Please design the upper half of a clamp that steadies the inner end of a drone's arm tube. Take the tube's axis as datum. The tube is 35 mm across and ends 8 mm inboard of the clamp's middle. A large block starts 32 mm outboard of it. A flat 2 mm plate lies above, with its underside 23 mm over the axis. The lower half is finished: its top face lies 0.5 mm below the axis, and it has M4 threads 24 mm to each side of the axis. The plate has 4.5 mm holes over them.

In a hard landing with the arms open, the tube pushes up against your piece with about 700 N. Full thrust loads the other half. It sits in a closed, dry bay. We need 1,200 a year.

The piece has to fill the space between tube and plate, so that the plate backs it. It is a block 60 mm wide and 12 mm long, milled from 6061-T6, with its flat top 23 mm over the axis. At 12 mm it stays 2 mm short of the tube's end.

The half bore has the tube's own 35 mm. The lower face stops 0.5 mm above the axis, which leaves 1 mm between the halves: the screws pull on the tube before the halves can meet.

The metal over the tube is 5.5 mm thick. Even as a free bridge between screws 48 mm apart, it sees 700 N x 48 mm / 4 = 8.4 N m. Over 60 mm³ that is 139 MPa, against a yield of about 240 MPa.

Both holes are 4.5 mm clearance holes, since the threads are in the lower half. The top corners have a 1.5 mm chamfer.

The part in CadQuery (millimetres):

```python
"""Saddle cap."""

import cadquery as cq

TUBE_D = 35
CLEAR = {3: 3.4, 4: 4.5, 5: 5.5, 6: 6.6}
ROOT_SIZE = 46
SADDLE_W = 60
SADDLE_T = 12
SADDLE_BOLT_Y = 24
SPLIT = 1

hole = CLEAR[4]

saddle = (
    cq.Workplane("XY", origin=(0, 0, SPLIT / 2))
    .box(SADDLE_T, SADDLE_W, (ROOT_SIZE - SPLIT) / 2, centered=(True, True, False))
    .faces(">Z")
    .edges("|X")
    .chamfer(1.5)
    .cut(cq.Workplane("YZ").circle(TUBE_D / 2).extrude(SADDLE_T, both=True))
)

bolts = (
    cq.Workplane("XY")
    .pushPoints([(0, -SADDLE_BOLT_Y), (0, SADDLE_BOLT_Y)])
    .circle(hole / 2)
    .extrude(ROOT_SIZE)
)

result = saddle.cut(bolts)
```
